In a soldering robot's tip cleaner, an air nozzle stands on a round post in front of a sheet-metal box. The post must be set in height and turned to aim the jet, then stay put. Datum: the post's axis, z = 0 at the underside of the stand that carries this part; y toward the box.
- Post: 6 mm, upright
- Stand: covers x -25 to -5, y -2 to 10; M3 thread from below at x -15, y 5
- Box: front wall at y 10
- Box's foot: its upper edge lies at z -8
- Once the cleaner is assembled, keys can come from the front and the right only
- Load: the air hose may pull with 10 N, 29 mm above the post's hold
- Solder spatter and flux; 300 a year

I make it a flat plate, 7 mm thick, which fits between the stand and the box's foot. It is milled from 6061-T6, outline and bore from above.

One screw holds it to the stand and would let it swing. So its back edge lies along the box's wall at y 10, over the full 32 mm, and the wall stops it from turning. The screw's head is sunk 3 mm into the underside.

The bore is reamed to 6.03 mm, so the post slides and turns without rattling. Two M3 threads lead to it, one from the front and one from the right, each through 4 mm of wall. At right angles they press the post into the far corner of its bore. The hose's pull, 10 x 29 = 290 N mm, then meets a post that has no play left.

The front is stepped: only the part round the post comes forward.

The part in CadQuery (millimetres):

```python
"""Nozzle arm. The post slides and turns in it; two screws lock height and aim.
Drawn in the robot's coordinates: the brief's datum lies at x -203, y 4, z 178."""

import cadquery as cq

CLEAR = {2.5: 2.9, 3: 3.4, 4: 4.5, 5: 5.5, 6: 6.6, 8: 9}
CAP_HEAD = {2.5: 4.5, 3: 5.5, 4: 7, 5: 8.5, 6: 10, 8: 13}  # ISO 4762
LEAD_IN = 0.4
SLIP = 0.03
BIN_Y = (14, 136)
STAND = ((-228, -208), (2, BIN_Y[0]), (178, 189))
REACH_Z = (171, 178)
REACH_SCREW = (-218, 9)
NOZZLE_AT = (-203, 4)
NOZZLE_POST_D = 6

(x, y), t, middle = NOZZLE_AT, REACH_Z[1] - REACH_Z[0], sum(REACH_Z) / 2
post_d = NOZZLE_POST_D + SLIP

arm = (
    cq.Workplane("XY", origin=(0, 0, REACH_Z[0]))
    .polyline([
        (STAND[0][0], BIN_Y[0]),
        (STAND[0][0], STAND[1][0]),
        (x - 10, STAND[1][0]),
        (x - 10, y - 7),
        (x + 7, y - 7),
        (x + 7, BIN_Y[0]),
    ])
    .close()
    .extrude(t)
    .edges(cq.selectors.NearestToPointSelector((x - 10, STAND[1][0], middle)))
    .fillet(3)
)

# Reamed hole for the post, with a lead-in at the top
arm = arm.faces(">Z").workplane(origin=(x, y, REACH_Z[1])).cskHole(post_d, post_d + 2 * LEAD_IN, 90)

# Clearance hole for the cap screw, counterbored from below
arm = arm.faces("<Z").workplane(origin=(*REACH_SCREW, REACH_Z[0])).cboreHole(CLEAR[3], CAP_HEAD[3] + 0.5, 3)

# Tapped M3 holes for the two locking screws, open into the post's hole
arm = arm.faces("<Y").workplane(origin=(x, y - 7, middle)).hole(3, 4.5)
arm = arm.faces(">X").workplane(origin=(x + 7, y, middle)).hole(3, 4.5)

result = arm
```
